In a switch with a snap action, this part turns 90 degrees about the control shaft. The hand winds it against two springs to dead centre, halfway; they throw it on. z is from the mounting plate.

- The shaft is 8.8 mm thick, and 11.5 mm from z = 19.3 forward. At z = 9.3 to 19.3 it has two opposite dogs, 5 mm wide and 11.2 mm across. They need 36 degrees of free play.
- A fixed bearing, 13.2 mm across, ends at z = 5. The floor round it is at z = 2; cradles on it, up to z = 12, stop this part at radius 11.5 at both ends of its turn.
- The springs press from opposite sides at radius 11.5, through seats with 5 mm round saddles at z = 3 to 17, their front edges bevelled 1 mm deep to let this part in: 230 N at the ends, 560 N at dead centre. At assembly this part must squeeze each by 3 mm as it is pushed in from the front.
- It drives a slanted 6 mm peg at radius 8.5 to 13, z about 18 to 24. The peg must wait until dead centre, then move 45 degrees.
- Walls stand 13 mm to left and right.
- With welded contacts, the hand can apply 9.3 N m.
- 20,000 a year.

Cranks, jaws and a stepped bore in one small, highly loaded piece suit zinc die casting. All its shapes run along the axis, so a simple core forms the bore and the jaws.

- **Cranks:** two stand opposite each other at radius 11.5, so the springs' side loads cancel. Their ends are 5 mm round for the saddles, and pointed at the rear: pushed in, they spread the seats and squeeze the springs.
- **Jaws:** they leave the peg 45 degrees of free travel. The actuator therefore uses the first half of its 90 degrees before it touches the peg, and carries it through the second. They reach radius 12.7, inside the walls.
- **Strength:** 9.3 N m at a mean radius of 10.6 mm puts 880 N on a jaw. Each jaw is buttressed over a crank and rounded at its root.
- **Dogs:** their pockets are 10 mm long. 9.3 N m gives about 1,060 N on each flank of 12.7 mm2, or 84 MPa.

The model, in CadQuery:

```python
"""Actuator."""

from math import asin, cos, degrees, radians, sin, sqrt, tan
import cadquery as cq

DRAFT = 0.6
DOG_PLAY = 36
ACTUATOR_TURN = 90
CRANK = 11.5
KNUCKLE = 2.5
ACTUATOR_R, ACTUATOR_Z, ARM_TOP, JAW_TOP, JAW_R = 7.5, 5, 18, 24, 12.7
CONTROL_R = 6
DRIVE_R = 4.4
DOG_R = 5.6
DOG_W = 5
DOG_Z = (9, 19)
PEG_R = 3
JAW_ANGLE = ACTUATOR_TURN / 4   # the jaws stand so far apart that the peg waits until dead centre


def level(z):
    return cq.Workplane("XY", origin=(0, 0, z))


def polar(r, angle, aside=0):
    """The point r along a ray and aside to its left."""
    return r * cos(radians(angle)) - aside * sin(radians(angle)), r * sin(radians(angle)) + aside * cos(radians(angle))


def gap_outline(z, rounding=1):
    """The gap between the jaws at height z, with rounded inner corners; it widens upwards."""
    grow = (z - ARM_TOP) * tan(radians(DRAFT))
    reach, aside = ACTUATOR_R + rounding, PEG_R - 0.03 - rounding
    along = sqrt(reach**2 - aside**2)
    x, y = polar(along, JAW_ANGLE, aside)  # centre of the rounding
    r = rounding + grow
    to_hub = JAW_ANGLE + degrees(asin(aside / reach)) + 180
    dx, dy = polar(r, (JAW_ANGLE + 90 + to_hub) / 2)
    far = polar(20, JAW_ANGLE, aside + r)
    on_jaw = polar(along, JAW_ANGLE, aside + r)
    middle = (x + dx, y + dy)
    on_hub = (x * (ACTUATOR_R - grow) / reach, y * (ACTUATOR_R - grow) / reach)
    return (
        level(z)
        .moveTo(*far)
        .lineTo(*on_jaw)
        .threePointArc(middle, on_hub)
        .threePointArc((ACTUATOR_R - grow, 0), (on_hub[0], -on_hub[1]))
        .threePointArc((middle[0], -middle[1]), (on_jaw[0], -on_jaw[1]))
        .lineTo(far[0], -far[1])
        .close()
        .val()
    )


def make_actuator():
    """Drawn at dead centre: two spring cranks, two jaws for the slanted peg, and a bore with free play for the dogs; greased"""
    cranks, foot = [(0, CRANK), (0, -CRANK)], ACTUATOR_Z + 0.05
    body = (
        level(ARM_TOP).circle(ACTUATOR_R).extrude(foot - ARM_TOP, taper=DRAFT)
        .union(level(ARM_TOP).rect(3.4, 2 * CRANK).extrude(foot - ARM_TOP, taper=DRAFT))
    )
    for x, y in cranks:
        body = body.union(level(ARM_TOP).center(x, y).circle(KNUCKLE + 0.03).extrude(foot - ARM_TOP, taper=DRAFT))
        # points that spread the spring seats as it is pressed in
        point = cq.Solid.makeCone(0.4, KNUCKLE - 0.12, 2.6, pnt=cq.Vector(x, y, foot - 2.6))
        body = body.union(cq.Workplane(obj=point))

    # jaws, buttressed over the cranks
    height = JAW_TOP - ARM_TOP
    side = [polar(JAW_R + 1, 50), (0, CRANK - 1.5), polar(ACTUATOR_R - 0.5, 135)]
    corners = [(20, 0)] + side + [(x, -y) for x, y in reversed(side)]
    gap = cq.Solid.makeLoft([gap_outline(ARM_TOP), gap_outline(JAW_TOP)], True)
    jaws = (
        level(ARM_TOP).polyline(corners).close().extrude(height, taper=DRAFT)
        .intersect(level(ARM_TOP).circle(JAW_R).extrude(height, taper=DRAFT))
        .cut(cq.Workplane(obj=gap))
    )
    back = (
        level(ARM_TOP).circle(ACTUATOR_R).extrude(height, taper=DRAFT)
        .intersect(level(ARM_TOP).center(-ACTUATOR_R, 0).rect(2 * ACTUATOR_R, 4 * ACTUATOR_R).extrude(height))
    )
    body = body.union(jaws.union(back))

    body = body.cut(level(JAW_TOP).circle(CONTROL_R - 0.15).extrude(DOG_Z[1] - JAW_TOP, taper=DRAFT))

    depth = DOG_Z[0] - DOG_Z[1]
    slots = [
        level(DOG_Z[1])
        .transformed(rotate=(0, 0, way * DOG_PLAY / 2))
        .rect(DOG_W + 0.1, 14)
        .extrude(depth, taper=DRAFT)
        for way in (1, -1)
    ]
    dogs = slots[0].union(slots[1]).intersect(
        level(DOG_Z[1]).circle(DOG_R + 0.15).extrude(depth, taper=DRAFT)
    )
    body = body.cut(dogs)

    return body.cut(level(DOG_Z[1]).circle(DRIVE_R + 0.1).extrude(-DOG_Z[1], taper=DRAFT))


result = make_actuator()
```
